This seals a domed aluminium cover, 5 mm thick at its crown, on the left cheek of a robot's turret. Origin is the shoulder axis, x forward, z up. The cover's rim is a belt round four circles: (−2, 0) radius 133, (−117, −114) radius 60, (−39, −120) radius 96 and (29, −152) radius 58. The cheek is open from 20 mm inside the rim, and within 114 mm of the origin. M6 screws sit 123 mm from (−2, 0) at −25, 15, 55, 95 and 145°, and at (−138, −30). Two more stand on 20 mm posts inside the opening, at (21, −126) and (−73, −104). Round each screw the cover has a land of 10 mm diameter that holds the joint open by exactly 1 mm. Along the bottom, no screw stands on the rim. IP67 under daily washing; 400 a year.

The bottom rim runs between two screws 248 mm apart with none on it. Solid rubber would push the cover up there. I use closed-cell silicone sponge 1.5 mm thick, which needs little force. The lands stop the cover at 1 mm, so the sponge is squeezed by 33%, enough to follow some bowing.

The band is 15.4 mm wide and starts 0.6 mm inside the rim, so it can't stick out. That leaves a groove 1 mm high and 0.6 mm deep, which can hold dirt and has to be rinsed at each wash. The band's inner edge stays on the metal beside the 114 mm recess. The tabs round the rim screws don't all do so: inside the land at (−138, −30) only 1.5 mm of sponge lies on metal, and at 15° 2.1 mm. Water that follows those screws through the cover meets only that, so put sealing compound under the heads of all six.

Each land passes through a 10 mm hole, and those on the rim keep at least 4 mm of sponge outside it. The two post screws also need sealing, because water can follow them through the cover. Each gets a pad of 16.8 mm round its land, joined to the rim by a strip of the same width. The strips seal nothing; they keep the gasket in one piece that a fitter can lay. A steel-rule die cuts it.

CAD program (OpenSCAD, mm):

```openscad
// Left shoulder gasket, drawn flat: x forward, y up, with the shoulder axis at (75, 650); z points from the cover to the cheek.

$fn = 360;

SHOULDER_Z = 650;
SPONGE = 1.5;
LAND_D = 10;
SHOULDER_COVER_X = 73;  // 2 mm behind the shoulder axis, so that the cover stays within 320 mm of the axis that the turret turns on
SHOULDER_SCREW_R = 123;
SHOULDER_COVER = [[SHOULDER_COVER_X, SHOULDER_Z, 133], [-42, 536, 60], [36, 530, 96], [104, 498, 58]];

width = 16;
m = 6;
edge = -0.6;
tab = 1.4 * m;
tab_reach = 100;  // past the rim from any screw

// The direction square to the straight side that runs from circle k to the next
function side_normal(k) =
    let (a = SHOULDER_COVER[k],
         b = SHOULDER_COVER[(k + 1) % len(SHOULDER_COVER)],
         dx = b[0] - a[0],
         dy = b[1] - a[1])
    atan2(dy, dx) - acos((a[2] - b[2]) / norm([dx, dy]));

function round_about(a) = [SHOULDER_COVER_X + SHOULDER_SCREW_R * cos(a),
                           SHOULDER_Z + SHOULDER_SCREW_R * sin(a)];

// Each screw's position and the direction to the nearest point of the rim
SHOULDER_HOLES = [
    [round_about(-25), side_normal(3)],
    for (a = [15, 55, 95, 145]) [round_about(a), a],
    [[-63, 620], side_normal(0)],
    [[96, 524], side_normal(3)],
    [[2, 546], side_normal(1)]
];

// The face inside a belt laid round circles [x, y, radius]
module belt(circles, grow = 0) {
    hull()
        for (c = circles)
            translate([c[0], c[1]]) circle(r = c[2] + grow);
}

// The strip between two offsets of an outline
module band(circles, outer, inner) {
    difference() {
        belt(circles, outer);
        belt(circles, inner);
    }
}

// A band with a tab to each screw
module gasket_outline() {
    band(SHOULDER_COVER, edge, -width);
    intersection() {
        belt(SHOULDER_COVER, edge);
        for (h = SHOULDER_HOLES)
            translate(h[0]) rotate(h[1])
                belt([[0, 0, tab], [tab_reach, 0, tab]]);
    }
}

linear_extrude(height = SPONGE)
    difference() {
        gasket_outline();
        for (h = SHOULDER_HOLES)
            translate(h[0]) circle(d = LAND_D);
    }
```
